Design one gear that turns a drive through a right angle at 1:1, used on every shaft at each corner in a model vehicle's wheel drive. Zero is the point where the shafts' axes cross.

The shafts are cross axles, 4.8 mm over the arms, which are 1.8 mm wide. At some corners one shaft runs straight through the crossing; any other ends 6 mm short of it. A locked collar or a bearing backs each gear, its face 12 mm from the crossing at the nearest. To be fitted, the gear must pass through a gap 23 mm wide. Torque is 0.35 N m in steady work and 0.45 N m at the motor's current limit, at 73 rpm, in pool water without grease. The vehicle takes seven, and we build one vehicle a year.

Equal speeds at a right angle make this a mitre gear with 45 degree pitch cones. Sixteen teeth of module 1.25 give a 20 mm pitch diameter and 21.6 mm over the tips, which passes the 23 mm gap.

The body runs from 6.5 to 11.9 mm from the crossing. It thus clears a through shaft, and stops 0.1 mm short of its backing. The teeth are about 5 mm long. At their middle, 8.25 mm from the axis, the peak torque gives 0.45 / 0.00825 = 55 N. With a form factor of 0.33 that is 55 / (5 × 1.03 × 0.33), about 32 MPa at the root. Sintered nylon bears this, but without much to spare, so the current limit must stay.

Nylon also runs wet without grease. The cross hole is printed slightly small and broached to size, with a conical lead-in at each end.

CAD program (FreeCAD, mm):

```python
"""Bevel. A mitre gear; the apex of its cones is the origin."""

import math

import FreeCAD as App
import Part
from FreeCAD import Vector

X, Y, Z = Vector(1, 0, 0), Vector(0, 1, 0), Vector(0, 0, 1)
SIDES = (-1, 1)  # the two flanks of a tooth
AXLE_D, AXLE_ARM = 4.8, 1.8
GRIP = 0.08  # a sintered hub is drawn this much under its shaft, and then broached to size
SPOT_ANGLE = 120
PLAY = 0.2
MODULE = 1
PRESSURE_ANGLE = 20
BACKLASH = 0.3
BEVEL_TEETH = 16
BEVEL_MODULE = 1.25
BEVEL_FRONT, BEVEL_BACK = 6.5, 11.9  # from the cones' apex


def turned(*points):
    """A body of revolution about z, from its (radius, z) outline."""
    outline = [Vector(r, 0, z) for r, z in points]
    return Part.Face(Part.makePolygon(outline + outline[:1])).revolve(Vector(0, 0, 0), Z, 360)


def spot(d, start, way):
    """The conical lead-in to a hub."""
    return Part.makeCone(d / 2, 0, d / 2 / math.tan(math.radians(SPOT_ANGLE / 2)), start, way)


def cross(less=0.0):
    """The section of a kit cross axle."""
    radius, half = (AXLE_D - less) / 2, (AXLE_ARM - less) / 2
    reach = math.sqrt(radius**2 - half**2)
    edges = []
    for along, across in ((X, Y), (Y, -X), (-X, -Y), (-Y, X)):
        right = along * reach - across * half
        left = along * reach + across * half
        corner = along * half + across * half
        following = along * half + across * reach
        edges += [
            Part.Arc(right, along * radius, left).toShape(),
            Part.LineSegment(left, corner).toShape(),
            Part.LineSegment(corner, following).toShape(),
        ]
    return Part.Face(Part.Wire(edges))


def cross_hole(body, start, length, grip=GRIP):
    """A hole up along z that grips a cross axle, with a lead-in at each mouth."""
    body = body.cut(cross(grip).translated(start).extrude(Z * length))
    body = body.cut(spot(AXLE_D + PLAY, start, Z))
    return body.cut(spot(AXLE_D + PLAY, start + Z * length, -Z))


def polar(radius, angle):
    return Vector(radius * math.cos(angle), radius * math.sin(angle), 0)


def half_tooth(radius, teeth, shift):
    """Half the angle that an involute tooth fills at a radius."""
    pressure = math.radians(PRESSURE_ANGLE)
    roll = math.acos(min(MODULE * teeth / 2 * math.cos(pressure) / radius, 1))
    thick = MODULE * (math.pi / 2 + 2 * shift * math.tan(pressure)) - BACKLASH / 2
    return thick / (MODULE * teeth) + math.tan(pressure) - pressure - math.tan(roll) + roll


def toothed(teeth, flank):
    """A gear's outline from its flank: (radius, half angle) at the root, then three from foot to tip."""
    edges = []
    for k in range(teeth):
        middle, following = 2 * math.pi * k / teeth, 2 * math.pi * (k + 1) / teeth
        up, down = ([polar(r, middle + side * a) for r, a in flank] for side in SIDES)
        edges += [
            Part.LineSegment(up[0], up[1]).toShape(),
            Part.Arc(up[1], up[2], up[3]).toShape(),
            Part.LineSegment(up[3], down[3]).toShape(),
            Part.Arc(down[3], down[2], down[1]).toShape(),
            Part.LineSegment(down[1], down[0]).toShape(),
            Part.LineSegment(down[0], polar(flank[0][0], following - flank[0][1])).toShape(),
        ]
    return Part.Wire(edges)


pitch, virtual = BEVEL_MODULE * BEVEL_TEETH / 2, BEVEL_TEETH * math.sqrt(2)
cone = virtual / 2  # in modules
flank = [(math.tan(math.pi / 4 + math.atan(h / cone)), half_tooth(cone + h, virtual, 0) * math.sqrt(2)) for h in (-1.25, -0.8, 0.1, 0.9)]

sections = [toothed(BEVEL_TEETH, [(z * r, a) for r, a in flank]).translated(Z * z) for z in (BEVEL_FRONT, BEVEL_BACK)]
part = Part.makeLoft(sections, True, True)
part = part.cut(turned((2 * pitch - BEVEL_BACK - 1, BEVEL_BACK + 1), (2 * pitch - BEVEL_FRONT, BEVEL_FRONT), (2 * pitch, BEVEL_FRONT), (2 * pitch, BEVEL_BACK + 1)))
part = cross_hole(part, Vector(0, 0, BEVEL_FRONT), BEVEL_BACK - BEVEL_FRONT)

result = part
Part.show(result)
```
